The tilting camera of a small drone sits in a two-part housing, and this is the front part. Datum: the tilt axis, with x to the aircraft's left from the middle, y rearward, z up.

- The camera module is 8 x 8 x 4 with a barrel 6.2 across and 1 long. It looks forward at x -5.6, z 0.
- A glued window film, 21.6 x 14.2 x 0.5 with 2.4 corners, covers the front.
- A gear motor lies on the axis from x -9 to 9, 6 in diameter; its last 5.4 are 6.4 square. A potentiometer 6.4 square and 2.2 thick follows. The 2 mm shaft leaves on the left, five 0.5 cores on the right.
- Bearings of 7.25 bore run from x ±12.9 to ±14, with free room beyond them to ±14.6. They are split level with the axis, and their upper halves go on after the camera is laid in.
- The rear part is screwed on from behind at x 3, z ±5.8 with 1.4 x 5 screws, entering 3.6.
- Everything must turn within 13.5 of the axis.
- Motor torque: 25 mN m at most.
- 100,000 a year; keep it light.

I split the housing in the plane of the tilt axis. Motor, potentiometer and cores can then be laid in from behind, and each part carries half of both trunnions. Nothing has to be threaded through a closed trunnion, and the ABS moulding opens straight.

The shell is 25.2 mm wide, which leaves 0.3 mm to each bearing's face, 17.6 high and 9.6 deep, with 1.1 mm walls. Its front corners pass about 12.4 mm from the axis, inside the 13.5 allowed.

A recess 0.5 mm deep sets the film flush. Behind it a 6.4 mm hole takes the barrel, and two ribs 8.2 mm apart hold the module square. Three cross ribs cradle the motor, its gear head and the potentiometer. The square seats take the motor's 25 mN m without a screw.

The left trunnion has a 3 mm bore for the shaft, the right one 4.8 for the cores. Two bosses take the screws in cored holes 4.5 mm deep.

The part in CadQuery (millimetres):

```python
"""Camera front."""

import math
import cadquery as cq

SMALL_WALL = 1.1
DRAFT = 1
PIN_DRAFT = 0.6  # on bosses and cored holes
GAP = 0.1  # between pieces that are fixed to each other
SMALL_SCREW = 1.4
SMALL_BOSS = 3.2
PILOT = 0.8  # of the screw's diameter
CAM_X, CAM_Z, CAM_FACE, CAM_R = 12.6, 8.8, 9.6, 3.4  # about the tilt axis
WINDOW_W, WINDOW_H, WINDOW_T, WINDOW_R = 21.6, 14.2, 0.5, 2.4
LENS_X = -5.6
LENS_BORE = 6.4
MODULE_W = 8
CAM_SCREWS = [(3, 5.8), (3, -5.8)]  # x, z
TRUNNION_D, TRUNNION_END = 7, 14.3
GEAR_MOTOR_D = 6
GEAR_HEAD_L = 5.4
TILT_SHAFT = 2
GEAR_HEAD_W = 6.4
SENSOR_T = 2.2
tan = lambda degrees: math.tan(math.radians(degrees))


def stack(width, height, radius, levels, at=(0, 0)):
    """A solid with straight flanks through (inset, depth) levels of a rounded rectangle at x, z."""
    sections = []
    for by, depth in levels:
        section = cq.Sketch().rect(width - 2 * by, height - 2 * by)
        if radius:
            section = section.vertices().fillet(radius - by)
        sections.append(section.moved(cq.Location(cq.Vector(at[0], at[1], depth))))
    return cq.Workplane("XZ").placeSketch(*sections).loft(ruled=True)


def rod(d, x0, x1):
    """A cylinder on the tilt axis."""
    return cq.Workplane("YZ", origin=(x0, 0, 0)).circle(d / 2).extrude(x1 - x0)


GEAR_HEAD_X = CAM_X - SMALL_WALL - SENSOR_T - 0.3  # the gear motor's front face
MODULE_FACE = -CAM_FACE + WINDOW_T + SMALL_WALL + GAP  # the camera module's seat


def camera_half(wall=0):
    """The front of the housing; with a wall, its room."""
    face = CAM_FACE - wall - (WINDOW_T + GAP) * bool(wall)
    return stack(2 * (CAM_X - wall), 2 * (CAM_Z - wall), CAM_R - wall, [(0, 0), (0.2, face - 1.6), (0.9, face)])


front = camera_half().cut(camera_half(SMALL_WALL))

# Trunnions
front_side = cq.Workplane("XY").box(99, 99, 99).translate((0, -99 / 2, 0))
trunnion = rod(TRUNNION_D, CAM_X - 0.6, TRUNNION_END).faces(">X").chamfer(0.3).intersect(front_side)
front = front.union(trunnion).union(trunnion.mirror("YZ"))

# The cradles of the gear motor and its potentiometer
flare = [(0, 0), (-CAM_FACE * tan(0.5), CAM_FACE)]
for x in (GEAR_HEAD_X - GEAR_HEAD_L - 0.6, GEAR_HEAD_X - 1.5, GEAR_HEAD_X + 0.8):
    rib = stack(1.05, 2 * CAM_Z, 0, flare, (x, 0))
    front = front.union(rib.intersect(camera_half(0.9)))

# Screw bosses
for x, z in CAM_SCREWS:
    boss = stack(SMALL_BOSS, SMALL_BOSS + 2, 1.2, flare, (x, z + math.copysign(1, z)))
    front = front.union(boss.intersect(camera_half(0.8)))

# The module's pocket
for s in (1, -1):
    rail = stack(5, 1.2, 0, [(2.7 * tan(DRAFT), -MODULE_FACE - 2.5), (0, -MODULE_FACE + 0.2)], (LENS_X, s * (MODULE_W / 2 + 0.7)))
    front = front.union(rail)

# Bores along the tilt axis
half = (GEAR_HEAD_W + GAP) / 2
keyed = [(half, -half), (half, half), (0, half + 0.04), (-half, half), (-half, -half), (0, -half - 0.04)]
gear_head = (
    cq.Workplane("YZ", origin=(GEAR_HEAD_X - GEAR_HEAD_L, 0, 0))
    .polyline(keyed)
    .close()
    .extrude(GEAR_HEAD_L + SENSOR_T + GAP)
)
front = (
    front.cut(rod(GEAR_MOTOR_D + GAP, -1, GEAR_HEAD_X - 1))
    .cut(gear_head)
    .cut(rod(TILT_SHAFT + 1, GEAR_HEAD_X, TRUNNION_END + 1))
    .cut(rod(TRUNNION_D - 2.2, -TRUNNION_END - 1, -CAM_X + 2))  # the leads' way
)

# The cored holes for thread-forming screws, with their lead-in
r = PILOT * SMALL_SCREW / 2
pilot = (
    cq.Workplane("XY")
    .polyline([(0, 0.1), (r + 0.25, 0.1), (r, -0.3), (r - 4.5 * tan(PIN_DRAFT), -4.5), (0, -4.5)])
    .close()
    .revolve(360, (0, 0, 0), (0, 1, 0))
)
for x, z in CAM_SCREWS:
    front = front.cut(pilot.translate((x, 0, z)))

# Window seat and lens bore
window = stack(WINDOW_W + 2 * GAP, WINDOW_H + 2 * GAP, WINDOW_R + GAP, [(0, CAM_FACE - WINDOW_T), (0, CAM_FACE)])
lens = cq.Workplane("XZ", origin=(LENS_X, MODULE_FACE, 0)).circle(LENS_BORE / 2).extrude(CAM_FACE + MODULE_FACE)
front = front.cut(window).cut(lens)

result = front
```
